- Keeps spilt ink out of a printer's carriage while five tanks are refilled from above.
- Datum: the carriage plate's front face, its top edge, and the middle tank.
- Carriage plate: 8 mm thick, M3 threads in its top edge, 4 mm behind the front face, at -103, 0 and +103.
- Tank necks: 24 mm in diameter, at 46 mm pitch, 58 mm in front of the plate. Their caps are 34 mm wide and seat 5 mm above the top edge.
- A removable cover lies 0.3 mm below the top edge. Its opening runs from -113 to +119 and 78 mm forward, with the cover's 1 mm side wall next to it at the right; it must come off with the tanks still capped.
- Hands lean on it; UV-curing ink.
- 200 a year.

Since the cover must leave while the caps stay on, the lid belongs to the carriage plate and only lies over the cover's opening. Three screws in the plate's top edge hold it.

It is a 1.5 mm aluminium sheet, 244.5 x 93 mm, laser-cut, bent once and powder coated. It laps the opening by 7 mm in front and 8 mm at the left, so a spill there runs onto the cover and not through the opening. At the right a flat end, flush with the cover's outside, would lap only its 1 mm side wall, and ink could creep in through the 0.3 mm gap. A longer flat edge would not cure this, since ink clings to the underside and runs back to the gap. So the lid has a lip at that end, turned down 10 mm and 2 mm clear of the side wall. Ink then drips from the lip's foot, well below the gap, and the cover still slides out forward.

The five neck holes are 30 mm, for rubber grommets that seal against the necks. Their bore must be 22 mm, which squeezes the rubber by 1 mm all round; a 24 mm bore would only touch the necks and let ink run down them. Sheet and grommet lip together rise 3.5 mm, so the caps still seat at 5. Between the holes 16 mm of metal remains, enough for a hand's pressure.

CAD program (CadQuery, mm):

```python
"""Tank lid. Stays on the carriage plate, with the tanks capped, when the cover comes off

x = 0 lies 13 mm left of the middle tank, y = 0 on the plate's front face (-y is forward), z = 0 on its top edge.
"""

import cadquery as cq

CLEAR = {3: 3.4, 4: 4.5, 5: 5.5, 6: 6.6, 8: 9}  # ISO 273, medium
LIGHT_SHEET = 1.5
PLATE_T = 8
COVER_W = 266
TANKS = [-79 + 46 * k for k in range(5)]
TANK_Y = -58
RACK_SCREWS = (-90, 13, 116)
NECK_HOLE = 30
TANK_LID_U = (-108, COVER_W / 2 + 2)  # to the inside of the lip, 2 clear of the cover's side wall
TANK_LID_Y = (-85, PLATE_T)
TANK_LID_LIP = 10  # turned down, so that spilt ink drips well below the gap over the cover

left, right = TANK_LID_U
t = LIGHT_SHEET

# Sheet bent at right angles, with an inner radius of t and an outer radius of 2 * t
lid = (
    cq.Workplane("XZ", origin=(0, TANK_LID_Y[1], 0))
    .moveTo(left, 0)
    .lineTo(right - t, 0)
    .tangentArcPoint((right, -t), relative=False)
    .lineTo(right, -TANK_LID_LIP)
    .lineTo(right + t, -TANK_LID_LIP)
    .lineTo(right + t, -t)
    .tangentArcPoint((right - t, t), relative=False)
    .lineTo(left, t)
    .close()
    .extrude(TANK_LID_Y[1] - TANK_LID_Y[0])
)
lid = lid.edges("|Z and <X").fillet(2)  # corners at the left
lid = lid.edges("|X and <Z").fillet(2)  # corners of the lip's foot

top = cq.Workplane("XY", origin=(0, 0, LIGHT_SHEET))
lid = (
    lid.copyWorkplane(top)
    .pushPoints([(u, TANK_Y) for u in TANKS])
    .hole(NECK_HOLE, LIGHT_SHEET)
    .copyWorkplane(top)
    .pushPoints([(u, PLATE_T / 2) for u in RACK_SCREWS])
    .hole(CLEAR[3], LIGHT_SHEET)
)

result = lid
```
